- End fitting of a picking robot's forearm rod: joins the tube to an open ball joint.
- Datum: ball centre. The tube leaves along z, the joint opens towards x.
- Plastic cup to hold: half-ball back 24 mm across, straight for 3 mm past the centre, with a raised ring 24.6 mm across ending 1.4 mm past the centre. Worn cups get replaced.
- Carbon tube: 16 mm outside, starting at z 40.
- Steel cross pin: 5.02 mm, along y at z 33. Springs pull it towards x with 155 N.
- The ball's stud has an 11 mm neck and, from 18 mm out, a 16 mm collar. It leans up to 40° any way.
- Force along the tube: up to 920 N in heavy picks, 1,320 N at peak.
- Fast-moving, so mass counts. Dry indoor air. 2,400 a year.

A light part that is pulled with up to 920 N in heavy picks needs fatigue strength, so it is 7075-T6. Most of it is round: I turn it from both ends, then mill the face and the cup's seat, and anodise it.

The head is a 29 mm ball, which leaves 2.5 mm behind the cup and 2 mm near its mouth. I estimate about 140 MPa there with bending, still to be tested. A shallow groove takes the cup's ring, and an M5 hole behind lets a screw push a worn cup out.

The sleeve is 21 mm across. The tube sits 25 mm deep with 0.2 mm for epoxy: 1,320 N over π × 16 × 25 mm² is 1.1 MPa. A 3 mm vent from the tube's seat to the pin hole lets air out during bonding.

The flat face carries on to z 14 and then curves out. At 40° of lean the stud's collar comes within 8.6 mm of the tube's axis, and an uncut sleeve would stand at 10.5.

The part in build123d (millimetres):

```python
"""Rod socket. The ball's centre is the origin; the cup opens towards +X and the tube leaves along +Z."""

from math import sqrt
from build123d import *

LEAD, EDGE = 0.5, 0.3  # lead-in chamfers
BOND = 0.2
HEAD_D, SLEEVE_D, SOCKET_L, TUBE_SEAT_Z, SOCKET_FACE, HEAD_BLEND = 29, 21, 65, 40, 3, 15
CUP_D = 24
SCOOP_Z, SCOOP_R = 14, 10
BARB, BARB_Z, BARB_L = 0.3, 1.4, 1.2  # a ring round the cup that clicks into the socket
ROD_D = 16
PIN_Z = 33
PIN_D = 5
VENT_D = 3  # lets the tube's air out through the pin's hole while the sockets are bonded
BELOW = (Align.CENTER, Align.CENTER, Align.MAX)


def outline(corners):
    """A polygon of (x, y) or (x, y, corner radius)."""
    with BuildSketch() as sketch:
        Polygon(*[c[:2] for c in corners], align=None)
        for c in corners:
            if len(c) > 2 and c[2] > 0:
                fillet(sketch.vertices().sort_by_distance(c[:2])[0], c[2])
    return sketch.sketch


def hole(d, depth, lead=0):
    """A hole down from each current location, with a lead-in."""
    Cylinder(d / 2, depth, align=BELOW, mode=Mode.SUBTRACT)
    if lead:
        Cone(d / 2, d / 2 + lead, lead, align=BELOW, mode=Mode.SUBTRACT)


BLEND_CENTRE = (SLEEVE_D / 2 + HEAD_BLEND, sqrt((HEAD_D / 2 + HEAD_BLEND) ** 2 - (SLEEVE_D / 2 + HEAD_BLEND) ** 2))
BLEND_ON_HEAD = tuple(v * HEAD_D / (HEAD_D + 2 * HEAD_BLEND) for v in BLEND_CENTRE)
BLEND_ON_SLEEVE = (SLEEVE_D / 2, BLEND_CENTRE[1])
BARB_GROOVE_D = CUP_D + 2 * BARB + 0.2


def cup_outside(d):
    """Half the section of a cup's back: a short land, then a half ball."""
    with BuildSketch() as sketch:
        with BuildLine():
            RadiusArc((d / 2, 0), (0, -d / 2), d / 2)
            Polyline((0, -d / 2), (0, SOCKET_FACE), (d / 2, SOCKET_FACE), (d / 2, 0))
        make_face()
    return sketch.sketch


with BuildPart() as socket:
    with BuildSketch(Plane.XZ):
        with BuildLine():
            ThreePointArc((0, -HEAD_D / 2), (HEAD_D / 2, 0), BLEND_ON_HEAD)
            RadiusArc(BLEND_ON_HEAD, BLEND_ON_SLEEVE, HEAD_BLEND)
            Polyline(BLEND_ON_SLEEVE, (SLEEVE_D / 2, SOCKET_L - LEAD), (SLEEVE_D / 2 - LEAD, SOCKET_L), (0, SOCKET_L), (0, -HEAD_D / 2))
        make_face()
    revolve(axis=Axis.Z)
    scoop = [(SOCKET_FACE, -HEAD_D), (HEAD_D, -HEAD_D), (HEAD_D, SCOOP_Z + SCOOP_R), (SOCKET_FACE, SCOOP_Z + SCOOP_R, SCOOP_R)]
    extrude(Plane.XZ * outline(scoop), HEAD_D, both=True, mode=Mode.SUBTRACT)
    with Locations(Pos(SOCKET_FACE, 0, 0) * Rot(0, 90, 0)):
        hole(CUP_D, EDGE, EDGE)
        hole(5, HEAD_D)  # an M5 screw pushes a worn cup out
    revolve(Rot(0, 90, 0) * (Plane.XZ * cup_outside(CUP_D)), Axis.X, mode=Mode.SUBTRACT)
    with Locations(Pos(BARB_Z, 0, 0) * Rot(0, 90, 0)):
        hole(BARB_GROOVE_D, BARB_L)
    with Locations((0, 0, SOCKET_L)):
        hole(ROD_D + BOND, SOCKET_L - TUBE_SEAT_Z, LEAD)
        hole(VENT_D, SOCKET_L - PIN_Z)
    with Locations(Pos(0, SLEEVE_D, PIN_Z) * Rot(-90, 0, 0)):
        hole(PIN_D, 2 * SLEEVE_D)

result = socket.part
```
